Six lithium cells form one round module of an underwater battery, held at both ends. Two modules stand in line in a tube.

- Cells: 21.5 mm in diameter, 70.2 long, on a circle of 23 mm radius. Their ends stay open to copper links that reach out to 27 mm from the axis.
- Housing: 76 mm bore with one rib along it, 14 mm wide, whose face is 29.5 mm from the axis.
- The second module is turned by 240 degrees against the first.
- Two 3.5 mm leads from the front module pass the rear one lengthwise, outside the cells.
- A protection board, 58 mm in diameter, is fixed 1.5 mm above the cell ends.
- Live parts of neighbouring modules must not touch.
- It must insulate and grip the cells through drops and surf.
- 600 a year; the same part at every end.

One shape has to serve four positions, so it repeats every 60 degrees. Six bores of 22 mm hold the cells over 10 mm of their length, with 0.25 mm a side for glue. Between them are six notches, 15 mm wide. One takes the rib at either module angle, and another passes the leads.

A lip 1.5 mm thick stops the cells at their outer edge. It begins 27.5 mm from the axis, so the copper links lie free inside it. The board rests on the lip, 1.5 mm above the cells.

Beyond the lip a rim runs on to 5 mm from the cell ends. Modules touch rim to rim, which keeps 10 mm between their cells.

The outside is 75 mm in diameter, an easy fit in the bore. The webs between cells are only 1 mm thick at their narrowest. Powder-printed PA12 insulates, makes such webs and needs no mould for 600 a year.

The part in build123d (millimetres):

```python
"""Cell holder, drawn lip down: the cells rise from z = 0, and lip, rim and protection board lie below it."""

from build123d import *

SPINE_X = 29.5
SPINE_W = 14
SPINE_R = 6
CELL_D = 21.5
CELL_CIRCLE = 23
CELL_PLAY = 0.25
HOLDER_R, HOLDER_GRIP, HOLDER_LIP, HOLDER_RIM, LIP_BORE, RIM_BORE, HOLDER_EYE, NOTCH_PLAY = 37.5, 10, 1.5, 5, 27.5, 33, 10, 0.5
BASE = (Align.CENTER, Align.CENTER, Align.MIN)
CUT = Mode.SUBTRACT


def outline_face(outline):
    """A face through (x, y) corners; (x, y, radius) is reached by an arc, clockwise if the radius is positive."""
    with BuildSketch() as face:
        with BuildLine():
            for a, b in zip(outline, outline[1:] + outline[:1]):
                if len(b) == 3:
                    RadiusArc(a[:2], b[:2], b[2])
                else:
                    Line(a[:2], b)
        make_face()
    return face.sketch


def turned(outline):
    """A body of revolution about z, from its (radius, z) outline."""
    with BuildPart() as body:
        with BuildSketch(Plane.XZ):
            add(outline_face(outline))
        revolve(axis=Axis.Z)
    return body.part


def spine_section(grow):
    with BuildSketch() as spine:
        with Locations((SPINE_X - grow, 0)):
            RectangleRounded(2 * SPINE_W, SPINE_W + 2 * grow, SPINE_R + grow, align=(Align.MIN, Align.CENTER))
    return spine.sketch


with BuildPart() as holder:  # the cells' ends lie in z = 0
    add(turned([(HOLDER_EYE, 0), (LIP_BORE, 0), (LIP_BORE, -HOLDER_LIP), (RIM_BORE, -HOLDER_LIP), (RIM_BORE, -HOLDER_RIM),
                (HOLDER_R - 0.7, -HOLDER_RIM), (HOLDER_R, 0.7 - HOLDER_RIM),
                (HOLDER_R, HOLDER_GRIP - 0.7), (HOLDER_R - 0.7, HOLDER_GRIP), (HOLDER_EYE, HOLDER_GRIP)]))
    with PolarLocations(CELL_CIRCLE, 6, start_angle=30):
        Cylinder(CELL_D / 2 + CELL_PLAY, HOLDER_GRIP, align=BASE, mode=CUT)
    with BuildSketch():
        with PolarLocations(0, 6):
            add(spine_section(NOTCH_PLAY))
    extrude(amount=HOLDER_GRIP, both=True, mode=CUT)

result = holder.part
```
